A wire feeder's steel tray stands on an insulating block on a robot's arm. Its main screws pass through holes with play, so the tray could sit askew. This part sets it straight.
- Block: 225 mm long and 16 mm thick, its top face against the tray's underside. The near edge is a flat, milled face, 213 mm long between upright corners rounded to 6 mm.
- That edge has M4 threads, 7.5 mm deep, at 8, 77, 148 and 217 mm from its rear end, 8 mm below the tray.
- The part stays with the tray when the feeder is lifted off.
- The tray overhangs the edge by 12.8 mm; nothing should stand out beyond it.
- The main screws carry the feeder's weight.
- Quantity: 1,000 a year.

The block's milled edge is the only straight reference on offer, so a flat strip is laid against it. The rail is laser cut from 2 mm DC01 and welded under the tray. It stays there when the feeder comes off, and finds the same edge again.

It runs the block's full 225 mm and touches all 213 mm of the flat, because a long contact keeps the angle error small. It is 15 mm high, and so ends 1 mm above the block's lower face.

Four 4.5 mm holes take the M4 screws that draw the strip against the edge. Their play lies along the edge and up and down, and doesn't affect the angle. The two lower corners are rounded to 3 mm for the hands of whoever lifts the feeder. At 2 mm, strip and screw heads stay well under the overhang.

The part in build123d (millimetres):

```python
"""Tray rail. Welded under the tray. Screwed to the edge of the block (MOUNT), it lines the feeder up with the arm.

x runs forward, and the block's rear end is at x = 23. y is up: the holes lie on y = 0, and the tray's underside on y = 8. The block's edge is z = 0.
"""

import math
from typing import NamedTuple
from build123d import *

PITCH = {2: 0.4, 2.5: 0.45, 3: 0.5, 4: 0.7, 5: 0.8, 6: 1, 8: 1.25, 10: 1.5, 12: 1.75, 14: 1.5, 16: 2}  # M14 is a fine thread
CLEAR = {2.5: 2.9, 3: 3.4, 4: 4.5, 5: 5.5, 6: 6.6, 8: 9, 10: 11, 12: 13.5, 16: 18}
CLINCH = {4: (5.4, 7.9, 2), 5: (6.4, 8.7, 2)}  # self-clinching nuts: hole, diameter, height


def facing(way, x=0, y=0, z=0):
    """A plane through a point that looks along an axis."""
    normal = [(1 if way[0] == "+" else -1) * (way[1] == a) for a in "XYZ"]
    return Plane((x, y, z), x_dir=(0, 1, 0) if way[1] == "X" else (1, 0, 0), z_dir=normal)


def grid(xs, ys):
    return [(x, y) for x in xs for y in ys]


def turned(*profile, rounds=()):
    """A solid of revolution about z from (radius, z) corners; rounds: (corner's number, radius)."""
    with BuildPart() as solid:
        with BuildSketch(Plane.XZ) as half:
            Polygon(*profile, align=None)
            for k, r in rounds:
                fillet(half.vertices().sort_by_distance((*profile[k], 0))[0], r)
        revolve(axis=Axis.Z)
    return solid.part


def drafted(plan, z0, z1, draft=0):
    """A plan that is extruded from z0 to z1, and narrows on the way by its draft."""
    with BuildPart() as block:
        extrude(Pos(0, 0, z0) * plan, amount=abs(z1 - z0), dir=(0, 0, 1), taper=draft)
        if z1 < z0:
            mirror(about=Plane.XY.offset(z0), mode=Mode.REPLACE)
    return block.part


def outline(corners, r=0):
    area = sum(a[0] * b[1] - a[1] * b[0] for a, b in zip(corners, corners[1:] + corners[:1]))
    with BuildSketch() as plan:
        Polygon(*corners[:: 1 if area > 0 else -1], align=None)
        if r:
            fillet(plan.vertices(), r)
    return plan.sketch


def prism(corners, z0, z1, r=0, draft=0):
    return drafted(outline(corners, r), z0, z1, draft)


def slab(x0, x1, y0, y1, z0, z1, r=0, draft=0):
    return prism([(x0, y0), (x1, y0), (x1, y1), (x0, y1)], z0, z1, r, draft)


class Holes(NamedTuple):
    """A pattern of holes under a face. kind: drilled, reamed, tapped or clinched. A blind thread is drilled three pitches deeper."""

    face: Plane
    spots: list
    d: float
    depth: float
    kind: str = "drilled"
    through: bool = False
    counterbore: tuple = ()  # diameter, and height above the face
    countersink: float = 0

    def places(self, lift=0):
        return [self.face.location * Pos(x, y, lift) for x, y in self.spots]

    def pilot(self):
        """Diameter and depth of the drill."""
        if self.kind == "tapped":
            return self.d - PITCH[self.d], self.depth + (0 if self.through else 3 * PITCH[self.d])
        if self.kind == "reamed":
            return round(self.d) - 0.2, self.depth + (0 if self.through else 1.5)
        return self.d, self.depth

    def rooms(self):
        r, (drill, deep) = (CLINCH[self.d][0] if self.kind == "clinched" else self.d) / 2, self.pilot()
        mouth = [(0, 0), (r, 0)]
        if self.counterbore:
            mouth = [(0, self.counterbore[1]), (self.counterbore[0] / 2, self.counterbore[1]), (self.counterbore[0] / 2, 0), (r, 0)]
        if self.countersink:
            mouth = [(0, 0), (self.countersink / 2, 0), (r, r - self.countersink / 2)]
        step = [(drill / 2, -self.depth), (drill / 2, -deep)] if deep > self.depth else []
        room = turned(*mouth, (r, -self.depth), *step, (0, -deep - (0 if self.through else drill / 2 * math.tan(math.radians(20)))))
        return [place * room for place in self.places()]

    def threads(self):
        return [thread(self.d, a.position, b.position) for a, b in zip(self.places(), self.places(-self.depth))]


def tapped(face, spots, d, depth, through=False):
    return Holes(face, spots, d, depth, "tapped", through)


def thread(d, start, end, male=False, pitch=None):
    return {"male": male, "d": d, "pitch": pitch or PITCH[d], "from": list(start), "to": list(end)}


SHEET = 2
FEEDER_FLOOR = 124
MOUNT = (23, 248, -76, 66)
MOUNT_T = 16
MOUNT_EDGE_THREADS = tapped(facing("-Y", 0, MOUNT[2], FEEDER_FLOOR - MOUNT_T / 2), grid((31, 100, 171, 240), (0,)), 4, 7.5)

with BuildPart() as rail:
    add(slab(*MOUNT[:2], 1 - MOUNT_T / 2, MOUNT_T / 2, 0, SHEET))
    fillet(rail.edges().filter_by(Axis.Z).group_by(Axis.Y)[0], 3)
    with Locations(*MOUNT_EDGE_THREADS.spots):
        Hole(CLEAR[4] / 2)

result = rail.part
```
